- A forklift's carriage has two side plates, joined low down by a strong shelf. This piece joins them at the top and keeps them square.
- Heights count from the tilt shaft's axis (z 0), depths from the side plates' front edge (y 0), in mm.
- Side plates: 25 thick, inner faces 370 apart, tops at z 170.
- Two lugs swing on the shaft and reach up to z 42.
- Chains and hoses run down behind, up to y -65.
- The load of 14.7 kN may sit 100 off the middle. That racks the carriage with 1.5 kN m, which the rollers take as 3.1 kN sideways at top and bottom.
- One per vehicle, 60 a year; indoors.

A plain bar across the top closes the frame that the shelf and the side plates begin. It is a rectangle of 370 x 95, laser-cut from 25 mm S355 and welded in between the plates, flush with their front edges.

Set upright, its 95 mm of height resist the racking. If its welded ends took half of the 1.5 kN m, the section of 25 x 95 would see 20 MPa. The 3.1 kN along it add little more than 1 MPa.

It lies from z 75 to 170. The lower edge keeps 33 above the swinging lugs, and the upper one ends with the side plates. Its back is at y -25, 40 clear of the chains and hoses. The thickness is that of the side plates, so the seams join equal sections.

The part in build123d (millimetres):

```python
"""Carriage tie, drawn lying flat.

y is its height, counted from 270 below the tilt shaft's axis; z runs from its front face to the rear."""

from build123d import *

rail_wall = 18
outer_x = 320
roller_reach = 36
shim_t = 1
inner_rail_x = outer_x - rail_wall - roller_reach - shim_t
plate_t = 25  # cross members of the inner mast and plates of the carriage
carriage_x = inner_rail_x - rail_wall - roller_reach - shim_t  # outer face of its cheeks
carriage_inside = carriage_x - plate_t
carriage_top = 440
tilt_at = (1425, 270)


def outline(*corners):
    """A closed outline through corners (x, y) or (x, y, radius)."""
    with BuildSketch(mode=Mode.PRIVATE) as sketch:
        Polygon(*[corner[:2] for corner in corners], align=None)
        for x, y, *radius in corners:
            if radius:
                fillet(sketch.vertices().sort_by_distance((x, y, 0))[0], radius[0])
    return sketch.sketch


def symmetric(*corners):
    """An outline from its right half."""
    return outline(*corners, *[(-x, *rest) for x, *rest in reversed(corners) if x])


with BuildPart() as part:
    with BuildSketch():
        add(symmetric((carriage_inside, tilt_at[1] + 75), (carriage_inside, carriage_top)))
    extrude(amount=plate_t)

result = part.part
```
